- Covers the drive of a carriage that closes on a robot's cabinet, and backs a pressure-sensitive mat.
- Datum: x from the cabinet's front, y from the centreline, z from the floor.
- Carriage plate: front face at x 330, top at z 345; M5 screws come through it at y −180, 40 and 230, z 329.
- The cabinet's back is at x 160. The mat is 10 thick and 3 must stay free. It must cover the front out to y ±320, down to the deck at z 175.
- Separate end panels close the drive's room at y ±276, down to z 240. The bearings lie under them, the gear guards mainly outside.
- A drag chain, 80 wide, leaves forwards about y 0, up to z 311.
- A brake lever ends at x 235, y −95, z 345, and is pushed sideways by hand.
- The mat's 3 mm cable enters at y −255, z 330.
- 200 a year.

Front, top and a rear lip come from one sheet of 2 mm DC01 with two bends. The front lies at x 173: with the 10 mm mat this leaves the 3 mm to the cabinet. It ends at z 179, 4 mm above the deck.

The front is 640 mm wide to back the whole mat, but only the drive needs a roof. Beyond y ±276 the top is cut back to a 25 mm strip, which stiffens the free ends of the front.

The rear lip, 25 mm high, lies against the carriage plate. Its three 6.4 mm holes take pressed-in M5 nuts, because nobody can hold a nut inside the closed hood.

The chain's gate is 96 mm wide and open at the bottom, so the hood drops on over the fitted chain. It reaches z 321, 10 mm above the chain. A slot 60 x 26 mm in the top gives fingers room at the lever.

The model, in OpenSCAD:

```openscad
// Carriage hood.

$fn = 96;
eps = 0.01;

CLINCH = [6.4, 8.7];  // M5 self-clinching nut: hole in the sheet, body
BEND_R = 3;
HALF = 595;
DECK = 175;
LEG_IN = 321;
SKIN_T = 2;
TOP_T = 3;
WINDOW_HALF = 48;
WALL_TOP = DECK - TOP_T;
TROUGH_FLOOR = 144;
EDGE_WAY = 6;
REACH_MOTOR = [60, 25, 35, 60, 80];
MODULE = 2;
GEAR_TEETH = 40;
PINION_TEETH = 20;
SHAFT_X = 226;
MESH = 45;
REACH_AXIS_X = SHAFT_X + MODULE * (GEAR_TEETH + PINION_TEETH) / 2 * cos(MESH);
CARRIAGE_X = 330;
CARRIAGE_TOP = 345;
CARRIAGE_T = 8;
SIDE_START = 173;
CARRIAGE_BACK = CARRIAGE_X + CARRIAGE_T;
HOOD_Y = 276;
HOOD_X = SIDE_START;
HOOD_FOOT = DECK + 4;
HOOD_SCREWS = [-180, 40, 230];
HOOD_SCREW_Z = 329;
HOOD_HALF = LEG_IN - 1;
HOOD_LIP = 25;
HOOD_WAY = [-255, 330];
LEVER_Y = -95;
LEVER_T = 6;
LEVER_SLOT = [60, 26];
CHAIN = [80, 15];
CHAIN_R = 75;
CHAIN_Z = TROUGH_FLOOR + SKIN_T + CHAIN[1] / 2;
CHAIN_SHELF_Z = CHAIN_Z + 2 * CHAIN_R - CHAIN[1] / 2;

// A rectangle between its edges, with rounded corners.
module panel(x0, x1, y0, y1, radius) {
    offset(r = radius) offset(delta = -radius)
        translate([x0, y0]) square([x1 - x0, y1 - y0]);
}

// A rectangle between its edges, with only its top corners rounded.
module arch(x0, x1, y0, y1, radius) {
    hull() {
        translate([x0, y0]) square([x1 - x0, y1 - y0 - radius]);
        for (x = [x0 + radius, x1 - radius])
            translate([x, y1 - radius]) circle(radius);
    }
}

// The section of the bent sheet, in x and z.
module folded() {
    difference() {
        arch(HOOD_X, CARRIAGE_X, HOOD_FOOT, CARRIAGE_TOP, BEND_R + SKIN_T);
        arch(HOOD_X + SKIN_T, CARRIAGE_X - SKIN_T, HOOD_FOOT - eps, CARRIAGE_TOP - SKIN_T, BEND_R);
        // the back ends in a short lip for the screws
        translate([HOOD_X + HOOD_LIP, HOOD_FOOT - eps])
            square([CARRIAGE_X - HOOD_X - HOOD_LIP + eps, HOOD_SCREW_Z - 9 - HOOD_FOOT + eps]);
    }
}

// Where the drag chain runs out through the hood's front, in y and z.
module chain_gate() {
    panel(-WINDOW_HALF, WINDOW_HALF, WALL_TOP, CHAIN_SHELF_Z + CHAIN[1] + 10, 3);
}

// A slot along y, by its overall length and width.
module slot(size) {
    hull()
        for (side = [-1, 1])
            translate([0, side * (size[0] - size[1]) / 2]) circle(d = size[1]);
}

difference() {
    rotate([90, 0, 0])
        linear_extrude(height = 2 * HOOD_HALF, center = true) folded();

    // clear ends of the top and the lip
    translate([0, 0, HOOD_FOOT])
        linear_extrude(height = CARRIAGE_TOP) {
            panel(HOOD_X + HOOD_LIP, CARRIAGE_BACK, -HALF, -HOOD_Y, 5);
            panel(HOOD_X + HOOD_LIP, CARRIAGE_BACK, HOOD_Y, HALF, 5);
        }

    // openings in the front
    translate([HOOD_X - eps, 0, 0])
        rotate([90, 0, 90])
            linear_extrude(height = SKIN_T + 2 * eps) {
                chain_gate();
                translate(HOOD_WAY) circle(d = EDGE_WAY);
            }

    // lever slot in the top
    translate([REACH_AXIS_X - (REACH_MOTOR[0] + LEVER_T) / 2, LEVER_Y, CARRIAGE_TOP - SKIN_T - eps])
        linear_extrude(height = SKIN_T + 2 * eps) slot(LEVER_SLOT);

    // clinch nut holes in the lip
    for (y = HOOD_SCREWS)
        translate([CARRIAGE_X - SKIN_T - eps, y, HOOD_SCREW_Z])
            rotate([0, 90, 0])
                cylinder(d = CLINCH[0], h = SKIN_T + 2 * eps);
}
```
